Under the middle of a 20 kg tracked robot, something must close the channel between the two track frames and take the knock when the robot grounds on a stone or a broken step. The frames' side plates stand 114 mm apart. Two cross members, each 10 mm thick, run between them with their centres 106 mm ahead of and behind the robot's middle, and their flat undersides have M4 threads 39 mm either side of the centre line. Rain and grit get in from above, the full weight may rest on the middle of the span, and 20 are needed a year.

The worst load at rest is the whole robot, 196 N, halfway between cross members 212 mm apart. That bends the plate with 196 x 212 / 4 = 10.4 N m. A flat sheet 113 mm wide and 2 mm thick then sees about 138 MPa, and aluminium 6061-T6 yields at 240, so under the resting weight it springs back without folds or ribs.

A knock is harder. The same weight coming on all at once, even with no fall, doubles the stress to 276 MPa, and a 2 mm plate stays bent. This one is therefore 3 mm thick, which gives 61 MPa at rest and 123 MPa in such a knock. A fall of more than about 8 mm with the full weight on one stone would still bend it for good.

It is cut by laser and anodised against the wet. The width leaves 0.5 mm to each side plate. The length of 226 mm carries it 2 mm past the outer faces of the cross members, so no edge of theirs is left to catch on a step.

Four 4.5 mm holes take the M4 screws. Two 6 mm holes on the centre line, 96 mm either side of the middle, let most of the water out when the robot pitches. Their edges lie 2 mm from the cross members; holes 80 mm from the middle would end 18 mm short, and leave a puddle there that can only seep out at the sides. The corners are rounded to 4 mm.

The model, in CadQuery:

```python
"""Belly plate."""

import cadquery as cq

INNER_X = 57
MEMBER_Y = 106
MEMBER_SCREW_X = 39
BELLY_T = 3  # 2 would stay bent when the robot's weight comes on suddenly
BOX_SCREWS = [(x, y) for x in (-MEMBER_SCREW_X, MEMBER_SCREW_X) for y in (-MEMBER_Y, MEMBER_Y)]
CLEARANCE = {1.6: 1.8, 2: 2.4, 2.2: 2.5, 2.5: 2.9, 3: 3.4, 4: 4.5, 5: 5.5, 6: 6.6}


def both(half):
    return -half, half


plate = (
    cq.Workplane("XY")
    .rect(2 * (INNER_X - 0.5), 2 * (MEMBER_Y + 7))
    .extrude(BELLY_T)
    .edges("|Z")
    .fillet(4)
)
plate = (
    plate.faces(">Z")
    .workplane(origin=(0, 0, BELLY_T))
    .pushPoints(BOX_SCREWS)
    .hole(CLEARANCE[4])
)
plate = (
    plate.faces(">Z")
    .workplane(origin=(0, 0, BELLY_T))
    .pushPoints([(0, y) for y in both(96)])
    .hole(6)  # drains, close to the cross members
)

result = plate
```
